- Keeps the heat in round the main length of a steriliser's chamber, and off the parts beside it.
- The chamber is a level tube, 251 mm outside. Distances y run back from the cabinet's front. A steel plate ends the space at y = 32 and a support at y = 385.
- A 700 W heating mat covers the tube from y = 45 to 350 and makes it 254 mm across. It runs at up to 150 °C, and its cut-out opens at 180 °C.
- On top, the mat carries a sensor and cut-out: 16 mm wide, y = 175 to 217, standing out to a radius of 134.5 mm.
- Underneath, its leads come out up to 12 mm from the middle, at y = 275 to 305.
- Two 8 mm straps, at y = 80 and 240, hold the jacket.
- Free radius 139 mm. 2,000 a year.

The mat can reach 180 °C before its cut-out acts, so the insulation has to outlast that with ease. Needled glass-fibre felt is good to about 500 °C, bends round the tube and is cut flat on a steel-rule die, window included.

At 10 mm thick it reaches a radius of 136.5 mm, inside the 139 allowed. With a conductivity of about 0.045 W/m K, it loses at most 0.045 × 0.28 × 100 / 0.010 = 126 W for each 100 K across it, a modest part of the mat's 700 W.

It fills the 353 mm between plate and support. The inner radius is 126.5 mm, half a millimetre under the mat's, so it lies tight once strapped.

I leave it open by 12° along the underside. That is 13 mm each side of the middle, enough for the leads, and it takes up any error in the blank's length. A window 42 mm long and about 18 mm wide goes over sensor and cut-out.

The model, in OpenSCAD:

```openscad
// Jacket.

$fn = 360;

SKIN = 1;
BORE = 247;
CHAMBER_T = 2;
SHELL_R = BORE / 2 + CHAMBER_T;
CRADLE_Y = 385;
PLATE_T = 25;
BREAK_T = 6;
PLATE_Y = SKIN + BREAK_T;
PLATE_BACK = PLATE_Y + PLATE_T;
MAT_T = 1.5;
JACKET_T = 10;
JACKET_Y = [PLATE_BACK, CRADLE_Y];
JACKET_GAP = 12;
JACKET_R = SHELL_R + MAT_T - 0.5;
MAT_SENSOR_Y = [175, 217];
MAT_SENSOR_ANGLE = 8;

// A layer round the chamber, open along its underside.
module wrap(inner, t, ys, gap) {
    rotate([-90, 0, 0])
        rotate([0, 0, 90 + gap / 2])
            rotate_extrude(angle = 360 - gap)
                translate([inner, ys[0]])
                    square([t, ys[1] - ys[0]]);
}

difference() {
    wrap(JACKET_R, JACKET_T, JACKET_Y, JACKET_GAP);
    wrap(JACKET_R - 1, JACKET_T + 2, MAT_SENSOR_Y, 360 - MAT_SENSOR_ANGLE);
}
```
